One end of a roller brush on a panel-washing robot needs a support from the beam behind it. 200 a year.

Measured from the brush's axis:
- The beam's end is 20 mm deep and 40 mm high, centred 91 mm aft at the same height. It has two M5 threads, 10 mm above and below its centre.
- A bearing holder sits on the inboard side, with a 25 mm spigot on the axis and two M4 screws 19 mm ahead and aft.
- The brush is 130 mm in diameter. The support must stay well within that circle at the front and below, so that bristles meet an obstacle first.
- A jammed brush can push with 185 N at its axis, up or down.
- Keep it thin, as it adds to the machine's width. Constant spray.

Beam end and bearing holder face the same plane, so a flat plate joins them with the least width. I laser-cut it from 6 mm 6061, then ream the bearing hole and tap the M4 threads in a jig.

The plate is 40 mm high, like the beam, and ends flush with the beam's rear face. The jam load gives 185 × 91 = 16.8 N·m at the beam screws. There the section, less its two 5.5 mm holes, has a modulus of 1,262 mm³, so the stress is 13 MPa. Thickness is set by thread length: 6 mm is one and a half diameters for M4.

The front is a 24 mm radius round the axis. That leaves 3 mm outside the front M4 thread and keeps the arm 41 mm inside the bristle tips.

The model, in CadQuery:

```python
"""End arm. Built about the brush axis, with x aft and y up."""

import cadquery as cq

SIDES = (1, -1)  # aft and ahead of the brush axis
CLEAR = {3: 3.4, 4: 4.5, 5: 5.5, 6: 6.6}
PLATE = 6
HOUSING_CIRCLE = 38
HOUSING_PILOT = 25
BRUSH_Y = -188
BRUSH_D = 130
BRUSH_Z = BRUSH_D / 2
BEAM_Y = -97
BEAM_DEPTH = 20
BEAM_CORES = 20
BEAM_REAR = BEAM_Y + BEAM_DEPTH / 2
SLOT_ZS = (BRUSH_Z + BEAM_CORES / 2, BRUSH_Z - BEAM_CORES / 2)
ARM_R, ARM_HEIGHT = 24, 40
HOUSING_SCREWS = [(s * HOUSING_CIRCLE / 2, 0) for s in SIDES]
BEAM_SCREWS = [(BEAM_Y - BRUSH_Y, z - BRUSH_Z) for z in SLOT_ZS]

arm = (
    cq.Workplane("XY")
    .box(BEAM_REAR - BRUSH_Y, ARM_HEIGHT, PLATE, centered=(False, True, False))
    .edges("|Z and >X")
    .fillet(3)
    .union(cq.Workplane("XY").circle(ARM_R).extrude(PLATE))
    .faces(">Z")
    .workplane(origin=(0, 0, PLATE))
    .hole(HOUSING_PILOT)
    .pushPoints(BEAM_SCREWS)
    .hole(CLEAR[5])
    .pushPoints(HOUSING_SCREWS)
    .hole(4)
)

result = arm
```
